The torso of a walking robot hangs on a waist joint and rolls 20 degrees each way about a fore-and-aft axis. One carrier in front of the joint and one behind link that axis to the torso floor. Design one that fits both places; 60 a year.

Origin on the roll axis, y sideways, z up. The joint's thrust washer ends 30 mm from the joint's middle, and your part starts 0.2 mm beyond. The floor's underside is at z = 43. Its sunk M4 x 16 screws come down through 6 mm of floor at y = ±19 and ±86, 34.2 mm from the joint's middle.

A bearing cap enters from the far side with a 20 mm spigot and six M3 screws on a 33 mm circle. Fork cheeks stand 62 mm apart beside the axis; where they pass your part, they stay below the axis. Drive brackets begin at y = ±93.5, and the floor should be supported out to them.

Loads: about 2 kN across the axis, and 1.5 kN along it when stooping.

I make it a plate, 8 mm thick with a foot on its top edge, milled from 7075. The screws enter its top edge, and 8 mm leaves 2 mm beside an M4 thread; 7075 also gives the M3 threads a good hold.

Round the axis the plate is a lug 46 mm across. Being round, it keeps 8 mm to each fork cheek however far the torso rolls. Above it two wings, 15 mm high, run out to y = ±92, just short of the drive brackets, and stiffen the floor.

The axial push bends the plate. Its neck is narrowest, 44 mm, at 18 mm above the axis, but the stress peaks in the flare at 25 mm, where it is 49.7 mm wide: 1.5 kN × 25 mm = 37.5 Nm over a modulus of 530 mm³ gives 71 MPa, low for this alloy. The corners between lug and wings have a 10 mm radius, which spreads the stress and suits a stout cutter. Its left and right halves match, so it serves front and rear, each time with its foot away from the joint.

The foot keeps the screwed top edge shut. There the push amounts to 1.5 kN × 43 mm = 64.5 Nm, and on a bare plate the screws would stand only 4 mm from the edge over which it tips: a pull of 16 kN, most of it on the two inner screws. That is up to 8 kN each, against a preload of about 5.5 kN, so the joint would gape. The top 10 mm of the plate therefore has a foot between y = ±30 that reaches 7 mm further out, away from the joint: with 11 mm of lever the pull falls to 5.9 kN, or 2.9 kN on each inner screw, well under the preload. At full roll the foot's lowest corner is still 20 mm above the axis, clear of the fork cheeks.

The part in FreeCAD (millimetres):

```python
"""Waist hanger. Its wings carry the floor out to the waist brackets, and its foot takes the tilt of the axial push"""

import math
import FreeCAD as App
import Part
from FreeCAD import Vector

X, Z = Vector(1, 0, 0), Vector(0, 0, 1)
PITCH = {2.5: 0.45, 3: 0.5, 4: 0.7, 5: 0.8, 6: 1, 8: 1.25, 10: 1.5}


def polar(radius, angle, centre=(0, 0)):
    return centre[0] + radius * math.cos(math.radians(angle)), centre[1] + radius * math.sin(math.radians(angle))


def circle_of(d, count):
    return [polar(d / 2, 180 / count + 360 * k / count) for k in range(count)]


def symmetric(half):
    """A whole outline from its half at positive u."""
    return half + [(-p[0], *p[1:]) for p in reversed(half)]


CROSS_HALF = 28.5
HANGER = 8
HANGER_FOOT = (30, 7, 10)  # half width, reach beyond the plate, height: it gives the floor's screws 11 mm of lever
THRUST_THICK = 1.5
THRUST_PLAY = 0.2
BEARING_CAP_SPIGOT = 20
BEARING_CAP_BOLTS = circle_of(33, 6)  # M3, (y, z)
BOX_Z = (43, 215)
PLATE = 6
FLOOR_TOP = BOX_Z[0] + PLATE
HANGER_X = CROSS_HALF + THRUST_THICK + THRUST_PLAY + HANGER / 2
HANGER_BOLTS = [Vector(HANGER_X, y, FLOOR_TOP) for y in (-86, -19, 19, 86)]  # M4 x 16


def chain(arcs):
    """A face bounded by (start, middle, end) arcs or single points, joined by straight lines."""
    edges = []
    for this, after in zip(arcs, arcs[1:] + arcs[:1]):
        if len(this) == 3:
            edges.append(Part.Arc(*this).toShape())
        if (after[0] - this[-1]).Length > 1e-6:
            edges.append(Part.LineSegment(this[-1], after[0]).toShape())
    return Part.Face(Part.Wire(edges))


def wrap(circles, level):
    """The outline of a band laid anticlockwise round circles (y, z, r); it passes behind those with a negative r."""
    circles = [(Vector(level, u, v), r) for u, v, r in circles]
    normals = []
    for (p, r), (q, s) in zip(circles, circles[1:] + circles[:1]):
        normals.append(math.atan2(q.z - p.z, q.y - p.y) - math.acos((r - s) / (q - p).Length))
    arcs = []
    for (p, r), a, b in zip(circles, normals[-1:] + normals[:-1], normals):
        sweep = (b - a) % math.tau if r > 0 else -((a - b) % math.tau)
        arcs.append([p + Vector(0, math.cos(t), math.sin(t)) * r for t in (a, a + sweep / 2, b)] if r else [p])
    return chain(arcs)


def pegs(seats, out, d, start, end):
    """Round holes at the seats, from start to end along out."""
    return [Part.makeCylinder(d / 2, end - start, seat + out * start, out) for seat in seats]


def tapped(seats, out, m, length, grip):
    """Blind threads for the screws."""
    pitch = PITCH[m]
    return (pegs(seats, out, m, -length - 2 * pitch, -grip)
            + pegs(seats, out, m - pitch, -length - 4 * pitch, -grip))


back = HANGER_X - HANGER / 2
outline = wrap([(0, 0, 23), *symmetric([(32, 18, -10), (92, 28, 0), (92, BOX_Z[0], 0)])], back)
plate = outline.extrude(X * HANGER)

half, reach, high = HANGER_FOOT
foot = Part.makeBox(HANGER / 2 + reach, 2 * half, high, Vector(HANGER_X, -half, BOX_Z[0] - high))

holes = pegs([Vector(back, 0, 0)], X, BEARING_CAP_SPIGOT, 0, HANGER)
holes += pegs([Vector(back, y, z) for z, y in BEARING_CAP_BOLTS], X, 3, 0, HANGER)
holes += tapped(HANGER_BOLTS, Z, 4, 16, PLATE)

part = plate.fuse(foot).removeSplitter()
for hole in holes:
    part = part.cut(hole)

result = part.removeSplitter()
Part.show(result)
```
